A heat-resistant pane, 248 mm wide, 715 high and 4 thick, stands in front of a grill's radiant heater. Its front face is parallel to the heater's steel front wall, 9 mm ahead of it. Each upright edge sits in a fibre gasket that is 12.5 mm deep when fitted and reaches 6 mm past the glass. This piece holds gasket and glass against the wall along one edge, and the pane must slide in from above. The heat comes through an opening 220 mm wide, centred on the pane, and must not be shaded. A sill below and a bar above are 721.5 mm apart. The metal gets hot and is splashed with fat. With two to a machine, we need 600 a year, and one shape should serve both sides.

The heater's wall already makes the back of the groove, so the piece only has to add a front and a side. That is a plain angle: 1.5 mm stainless 304, laser-cut, folded once and welded to the wall.

The side is 14 mm deep, which leaves 12.5 mm behind the front for the gasket. The front is 22 mm wide. Its inner edge stands 111 mm from the pane's middle, 1 mm outside the heat's opening, so seen from the front it shades nothing, and it still laps the glass by 13 mm. Past the pane's edge there are 7.5 mm up to the side, so glass and hot metal can grow differently without touching.

It runs the whole 721.5 mm from sill to bar, and its top stays open for the pane. With no holes and square ends, the same piece turned end for end serves the other side.

The part in CadQuery (millimetres):

```python
"""Glass rail. About the middle of its height, so that it serves on either side."""

import cadquery as cq

SHEET = 1.5
HEATER_Z = (195, 931)
LID_TOP = HEATER_Z[1] + SHEET
GLASS_RAIL_X = (111, 133)
GLASS_FRONT = -14
GLASS_Z = 211

inner, outer = GLASS_RAIL_X
rail = (
    cq.Workplane("XY")
    .polyline([
        (inner, GLASS_FRONT),
        (outer, GLASS_FRONT),
        (outer, 0),
        (outer - SHEET, 0),
        (outer - SHEET, GLASS_FRONT + SHEET),
        (inner, GLASS_FRONT + SHEET),
    ])
    .close()
    .extrude((LID_TOP - GLASS_Z) / 2, both=True)
)
# The bend: inside radius SHEET, outside radius 2 * SHEET
rail = rail.edges("|Z and >X and <Y").fillet(2 * SHEET)
rail = rail.edges(
    cq.selectors.NearestToPointSelector((outer - SHEET, GLASS_FRONT + SHEET, 0))
).fillet(SHEET)

result = rail
```
